In a robot's folding arm, this piece joins a link to the joint that turns it. Datum: joint axis, z from the face toward the neighbouring link, 1 mm away, mm. The joint's hub has its face at z 38.5, with a 26 pilot 3 high, six M4 threads and two 5 mm pins, 4 proud, on a 36 circle. Its fixed gearbox, 70 across, fills the space up to z 36.5. The link is a tube, 76 × 54 inside with 20 corners, starting 42 from the axis and glued on; flush M3 screws pass its outer wall at 49 and 57, ±12. An end cap covers the barrel above z 28; its posts stand on z 43.5, under M3 × 10 screws at 29/±27 and -23/±23 with their heads seated at z 47. Two cables, 3.5 and 3 thick, run from axis to tube. The joint gives 120 N m at peak. Rain must stay out of the gap between links. Three dots on the barrel serve to zero the joint. 150 a year.

Torque enters through a small hub and must leave through a thin tube, with cables passing between. I mill the knuckle from a block of 6061-T6, so that pilot, seal recess and spigot come true to each other.

The barrel is 82 mm across, with a 71 mm bore that clears the gearbox by 0.5 mm. A 5 mm floor lies on the hub. The pilot centres it, and the pin holes are 0.05 mm over size so they don't fight the pilot. If the pins alone took 120 N m, each would bear 120 / 0.036 = 3.3 kN, still under 200 MPa on its seat.

Toward the tube runs a 22 mm spigot with 0.15 mm of play a side and threads for the M3 screws. Epoxy fills the play and carries the torque: on the two flat flanks alone, 14 × 21 mm each, 120 N m makes 120 / 0.0757 / 294 = 5.4 MPa, and a structural epoxy bears 15 or more. The four screws alone, 12.6 mm from their middle, would each take 120 / (4 × 0.0126) = 2.4 kN, over the 2.1 kN at which an M3 of A2-70 shears, so they only hold the tube while the glue sets. A 13 mm slot in the spigot's outer side passes the cables, which come up through the 26 mm bore.

In the inner face a recess 1.6 mm deep, with the 1 mm gap, leaves 2.6 mm for an O-ring 72 × 3. That is a light squeeze, because the ring slides.

The part in build123d (millimetres):

```python
"""Output knuckle."""

import math
from build123d import *

PITCH = {2.5: 0.45, 3: 0.5, 4: 0.7, 5: 0.8, 6: 1, 8: 1.25, 12: 1, 16: 1, 20: 1.5, 22: 1}
CLEAR = {2.5: 2.9, 3: 3.4, 4: 4.5, 5: 5.5, 6: 6.6, 8: 9}
DOWEL_PLAY = 0.05
SPIGOT_PLAY = 0.15  # a side, in an extruded tube


def circle_of(radius, count, start=0):
    return [(radius * math.cos(math.radians(start + 360 * k / count)), radius * math.sin(math.radians(start + 360 * k / count))) for k in range(count)]


def corners_of(u, v, about=(0, 0)):
    return [(about[0] + a * u, about[1] + b * v) for a, b in ((1, 1), (-1, 1), (-1, -1), (1, -1))]


def both(points):
    """Points and their mirror images across u = 0; half an outline gives the whole."""
    return [*points, *((-p[0], *p[1:]) for p in points[::-1] if p[0])]


def across(points):
    """The same across v = 0."""
    return [*points, *((p[0], -p[1], *p[2:]) for p in points[::-1] if p[1])]


MODULE_R = 35
MODULE_FACE = 49
MODULE_GAP = 10
OUTPUT_BOLTS = circle_of(18, 6, 30)
OUTPUT_PINS = circle_of(18, 2)
OUTPUT_PILOT_R = 13
LINK_GAP = 1
LINK_R, LINK_W, LINK_ROUND, LINK_WALL = 41, 60, 23, 3
KNUCKLE, SPIGOT, CAP_SPLIT = 42, 22, 28
OUTPUT_SEAT = MODULE_FACE - MODULE_GAP - LINK_GAP / 2
LINK_SEAL_R, LINK_SEAL_DEPTH = 39.2, 1.6  # for an O-ring 72 x 3 between two links
KNUCKLE_TOP = OUTPUT_SEAT + 5
END_CAP_BOLTS, SPIGOT_BOLTS = across([(29, 27), (-23, 23)]), corners_of(4, 12, (53, 0))
ZERO_DOTS = [(0, 13), *both([(2.5, 5)])]
DOT_D = 2
XY, YZ, XZ = Plane.XY, Plane.YZ, Plane.XZ  # the normal of XZ is -y
CUT, KEEP = Mode.SUBTRACT, Mode.INTERSECT
MIDDLE = [(0, 0)]


def shape(points):
    """A polygon; a third number rounds that corner."""
    with BuildSketch(mode=Mode.PRIVATE) as sketch:
        Polygon(*(p[:2] for p in points), align=None)
        for radius in {p[2] for p in points if len(p) > 2}:
            fillet([v for v in sketch.vertices() if any(p[2:] == (radius,) and math.dist(p[:2], (v.X, v.Y)) < 1e-6 for p in points)], radius)
    return sketch.sketch


def oblong(width, height, radius=0, at=MIDDLE):
    with BuildSketch(mode=Mode.PRIVATE) as sketch:
        with Locations(*at):
            if radius * 2 >= min(width, height):
                SlotOverall(max(width, height), min(width, height), rotation=90 * (height > width))
            elif radius:
                RectangleRounded(width, height, radius)
            else:
                Rectangle(width, height)
    return sketch.sketch


def discs(diameter, at=MIDDLE):
    with BuildSketch(mode=Mode.PRIVATE) as sketch:
        with Locations(*at):
            Circle(diameter / 2)
    return sketch.sketch


def joined(first, *others, less=(), within=None, blend=0, inside=True):
    """Sketches united, less others; blend rounds the sharp corners that a cutter has to stand in: those of a pocket, or with inside=False those round a boss."""
    with BuildSketch(mode=Mode.PRIVATE) as sketch:
        for one in (first, *others):
            add(one)
        for one in less:
            add(one, mode=CUT)
        if within:
            add(within, mode=KEEP)
        if blend:
            sharp = []
            for corner in sketch.vertices():
                rays = [e.tangent_at(0) if (e @ 0 - corner.center()).length < 1e-4 else -e.tangent_at(1) for e in sketch.edges() if min((e @ t - corner.center()).length for t in (0, 1)) < 1e-4]
                if len(rays) == 2 and (rays[0] + rays[1]).length > 0.05 and any(f.is_inside(corner.center() + (rays[0] + rays[1]).normalized() * 0.1) for f in sketch.faces()) == inside:
                    sharp.append(corner)
            fillet(sharp, blend)
    return sketch.sketch


def slab(sketch, z0, z1, plane=XY, mode=Mode.ADD, taper=0):
    sketch = shape(sketch) if isinstance(sketch, list) else sketch
    return extrude(plane.offset(z0).location * sketch, amount=abs(z1 - z0), dir=plane.z_dir * math.copysign(1, z1 - z0), taper=taper, mode=mode)


def holes(diameter, z0, z1, at=MIDDLE, plane=XY):
    slab(discs(diameter, at), z0, z1, plane, CUT)


def chamfered(profile):
    """A turned profile with its chamfers worked out."""
    points = []
    for before, point, after in zip(profile[-1:] + profile, profile, profile[1:] + profile[:1]):
        if len(point) < 3:
            points.append(point)
            continue
        for other in (before, after):
            share = point[2] / math.dist(point[:2], other[:2])
            points.append(tuple(a + (b - a) * share for a, b in zip(point[:2], other)))
    return points


def turned(profile, at=MIDDLE, plane=XY, mode=Mode.ADD):
    solid = revolve(XZ.location * (shape(chamfered(profile)) if isinstance(profile, list) else profile), Axis.Z, mode=Mode.PRIVATE)
    add([plane.location * Pos(*p) * solid for p in at], mode=mode)


def ring(inner, outer, z0, z1, edge=0):
    return [(r, z, edge) if edge and r else (r, z) for r, z in ((inner, z0), (outer, z0), (outer, z1), (inner, z1))]


def drilled(diameter, z, depth, at=MIDDLE, plane=XY):
    """A blind hole from z, with the drill's point; the sign of depth is its direction."""
    turned([(0, z), (diameter / 2, z), (diameter / 2, z + depth), (0, z + depth + math.copysign(diameter / 2 * math.tan(math.radians(20)), depth))], at, plane, CUT)


def tapped(size, z, depth, at=MIDDLE, plane=XY):
    """A blind thread, drilled two pitches deeper."""
    drilled(size - PITCH[size], z, depth + math.copysign(2 * PITCH[size], depth), at, plane)
    holes(size, z, z + depth, at, plane)


def bored(radius, z0, z1, at=MIDDLE, plane=XY, lead=0.5):
    """A fitting bore with a lead-in at z0."""
    turned([(0, z0), (radius + lead, z0), (radius, z0 + math.copysign(lead, z1 - z0)), (radius, z1), (0, z1)], at, plane, CUT)


def link_section(less=0):
    """Across the link: y, and z from its inner face."""
    return oblong(2 * (LINK_R - less), LINK_W - 2 * less, LINK_ROUND - less, [(0, LINK_W / 2)])


def link_end(radius):
    return joined(discs(2 * radius), shape(across([(0, radius), (KNUCKLE, radius)])))


def knuckle_body():
    """The barrel, the lip under its cap and the spigot for the link's tube."""
    turned(ring(0, LINK_R, 0, CAP_SPLIT))
    with BuildPart(mode=Mode.PRIVATE) as neck:
        slab(link_section(), 0, KNUCKLE, YZ)
        slab(oblong(200, 200), 0, CAP_SPLIT, mode=KEEP)
    add(neck.part)
    slab(link_end(LINK_R - LINK_WALL - SPIGOT_PLAY), CAP_SPLIT, KNUCKLE_TOP)
    slab(link_section(LINK_WALL + SPIGOT_PLAY), KNUCKLE, KNUCKLE + SPIGOT - 1, YZ)
    slab(link_section(LINK_WALL + SPIGOT_PLAY), KNUCKLE + SPIGOT - 1, KNUCKLE + SPIGOT, YZ, taper=45)
    slab(oblong(50, 22, 5.5, [(0, 22)]), KNUCKLE + SPIGOT, KNUCKLE, YZ, CUT)
    slab(oblong(60, 13, 0, [(KNUCKLE, 0)]), KNUCKLE_TOP, LINK_W, mode=CUT)  # cable way
    slab(oblong(13, 2 * LINK_W), KNUCKLE + SPIGOT, KNUCKLE + SPIGOT - 8, YZ, CUT)
    tapped(3, LINK_W - LINK_WALL - SPIGOT_PLAY, -7, SPIGOT_BOLTS)


with BuildPart() as knuckle:
    knuckle_body()
    holes(2 * LINK_SEAL_R, 0, LINK_SEAL_DEPTH)
    bored(MODULE_R + 0.5, LINK_SEAL_DEPTH, OUTPUT_SEAT)
    bored(OUTPUT_PILOT_R, OUTPUT_SEAT, KNUCKLE_TOP)
    holes(CLEAR[4], OUTPUT_SEAT, KNUCKLE_TOP, OUTPUT_BOLTS)
    holes(5 + DOWEL_PLAY, OUTPUT_SEAT, KNUCKLE_TOP, OUTPUT_PINS)  # the pilot centres; these slip over the hub's dowels
    holes(3, OUTPUT_SEAT, KNUCKLE_TOP, END_CAP_BOLTS[1:3])
    tapped(3, KNUCKLE_TOP, -7.5, END_CAP_BOLTS[::3])
    drilled(DOT_D, LINK_R, -1, ZERO_DOTS, XZ)

result = knuckle.part
```
